Rear wall of a box that holds heaters and heat shields inside a vacuum chamber. Datum: its middle; u up, v to the right as seen from the front.

- Carries about 8 kg: seven M4 bolts at (±205 by turns, v −128 to 128 in steps of 64, starting at −205) and (0, ±160), and an M4 pin at (0, 0).
- The box's roof and floor are 2 thick, with outer faces at u ±289. Each has two M4 nuts at v ±100, 15 in front of this wall's inner face.
- Side walls: inner faces at v ±287, 2 thick.
- Five ceramic tubes, 17 across, pass at (−248.5, −160), (−160, −248.5), (248.5, 160), (180, −160) and (180, 160). Two 4.5 probes pass at (−43, 128) and (−43, −64). None of them moves as the box heats up.
- The box stands on its floor and grows 0.8% when hot.
- High vacuum; no trapped air or coating. 25 a year.

A 2 mm sheet of 304L carries 8 kg easily and can be cleaned for vacuum. The laser cuts every hole in one set-up. Two laps, 370 wide and 27 deep, fold forward over the roof and floor, where four 4.5 holes take the screws.

M4 needs more thread than 2 mm of sheet gives. The eight support points therefore have 6 holes, which locate the pilots of weld nuts on the back.

The passages must allow for growth. The box grows upward from its floor while the tubes stay put, so the highest hole rises 0.008 × 535 = 4.3. I cut all seven passages 1.5 low, which shares the shift between cold and hot. That highest hole ends 2.8 high and 1.3 sideways, about 3.1 off its tube.

With 30 holes round 17 tubes, 6.5 is free. The probes have 12 holes, with 3.75 free.

CAD program (CadQuery, mm):

```python
"""Cage back. X is u, Y is v and Z points to the back; the origin is the middle of the inner face."""

import cadquery as cq

SIDES = (-1, 1)
CLEAR = {3: 3.4, 4: 4.5, 5: 5.5, 6: 6.6, 8: 9, 10: 11}
WELD_HOLE = 6
PROBES = [(-128, -43), (64, -43)]
ELEMENT_R = 248
SHIELD_R = 262
SHIELD_PITCH = 5
SHIELDS = 5
CAGE_T = 2
CAGE_R = SHIELD_R + SHIELDS * SHIELD_PITCH
END_LAP = 27
END_LAP_W = 370
END_SCREW_IN = 15
END_SCREW_V = 100
STRIP_T = 0.5
LEG_PITCH = 64
TURN_U = 205
OUTER_V = 2.5 * LEG_PITCH
BACK_TAIL = 180
LEAD_R = ELEMENT_R + STRIP_T
LEAD_HOLE = 30
PROBE_PASSAGE = 12
PASSAGE_DROP = 1.5
POWER_PORTS = [(OUTER_V, -LEAD_R), (LEAD_R, -OUTER_V), (-OUTER_V, LEAD_R), (OUTER_V, BACK_TAIL), (-OUTER_V, BACK_TAIL)]

TURN_POSTS = [(TURN_U if k % 2 else -TURN_U, k * LEG_PITCH) for k in range(-2, 3)]
WALL_POSTS = [*TURN_POSTS, *((0, s * OUTER_V) for s in SIDES)]
BACK_PASSAGES = [(z - PASSAGE_DROP, -y, d) for ports, d in ((POWER_PORTS, LEAD_HOLE), (PROBES, PROBE_PASSAGE)) for y, z in ports]


def cage_nuts(posts):
    """Nuts are welded behind the posts and the shield pin."""
    return [*posts, (0, 0)]


def cage_end():
    half = CAGE_R + 2 * CAGE_T
    low = cq.Workplane("XY", origin=(0, 0, CAGE_T - END_LAP))
    inside = (
        low.box(2 * (half - CAGE_T), END_LAP_W, END_LAP - CAGE_T, centered=(True, True, False))
        .edges("|Y and >Z")
        .fillet(CAGE_T)
    )
    folded = (
        low.box(2 * half, END_LAP_W, END_LAP, centered=(True, True, False))
        .edges("|Y and >Z")
        .fillet(2 * CAGE_T)
        .cut(inside)
    )
    plate = cq.Workplane("XY").box(
        2 * (CAGE_R - CAGE_T), 2 * (CAGE_R + CAGE_T), CAGE_T, centered=(True, True, False)
    )
    screws = (
        cq.Workplane("YZ", origin=(-half, 0, 0))
        .pushPoints([(s * END_SCREW_V, -END_SCREW_IN) for s in SIDES])
        .circle(CLEAR[4] / 2)
        .extrude(2 * half)
    )
    return folded.union(plate).cut(screws)


nut_holes = cq.Workplane("XY").pushPoints(cage_nuts(WALL_POSTS)).circle(WELD_HOLE / 2).extrude(CAGE_T)
piece = cage_end().cut(nut_holes)
for u, v, d in BACK_PASSAGES:
    piece = piece.cut(cq.Workplane("XY").center(u, v).circle(d / 2).extrude(CAGE_T))

result = piece
```
